- A sensor hood stands on a robot's deck over a cable opening. This part keeps rain out of the joint.
- Datum: middle of the hood's front lower edge; y runs rearward.
- Hood footprint: 336 wide × 140 long. Front flange from y 0 to 25, rear flange from y 116 to 140. The sides are bare 2 mm sheet edges, flush with the outside.
- M4 screws at x 0 and ±150, y 16 and 131, each through a washer of 10 mm diameter and 1 mm thickness that sets the gap.
- Deck: flat, painted, 348 wide, from y −2.
- Cables fill the middle; keep x ±155, y 30 to 110 open.
- Hood is removed for repairs. Sun, rain, −10 to 60 °C.
- Quantity: 200 yearly.

The washers fix the gap at 1 mm, so the seal must be soft enough for M4 screws 150 mm apart to close it. Closed-cell EPDM foam, 1.5 mm thick, is squeezed by a third. Solid rubber would bow the sheet between screws. It is laser cut as one ring, with no joints at the corners, and its adhesive holds it to the deck when the hood comes off.

The ring measures 338 × 140 mm outside. Front and rear bands match the flanges. The sides need only seal a 2 mm sheet edge, so their bands are 10 mm wide, with 1 mm showing outside the hood.

Six 10 mm holes hold the washers captive, and at least 4 mm of foam remains beside each hole.

The model, in OpenSCAD:

```openscad
// Hood gasket. The brief's y 0 lies at y -266 here; the foam's face on the deck is z 0.

$fn = 96;

FOAM = 1.5;
SPACER_D = 10;

HOOD_X = 168;
HOOD_SCREWS = [for (x = [-150, 0, 150], y = [-250, -135]) [x, y]];

inner = -241;
front = -266;
foot = -150;
rear = -126;

// A rounded rectangle, symmetrical about x 0.
module outline(x, y0, y1, radius) {
    offset(r = radius)
        offset(delta = -radius)
            translate([-x, y0])
                square([2 * x, y1 - y0]);
}

// Self-adhesive foam at its free thickness; it holds the spacer washers captive.
module gasket(screws, spacer = SPACER_D, t = FOAM) {
    linear_extrude(t)
        difference() {
            outline(HOOD_X + 1, front, rear, 2);
            outline(HOOD_X - 9, inner, foot, 4);
            for (p = screws)
                translate(p)
                    circle(d = spacer);
        }
}

gasket(HOOD_SCREWS);
```
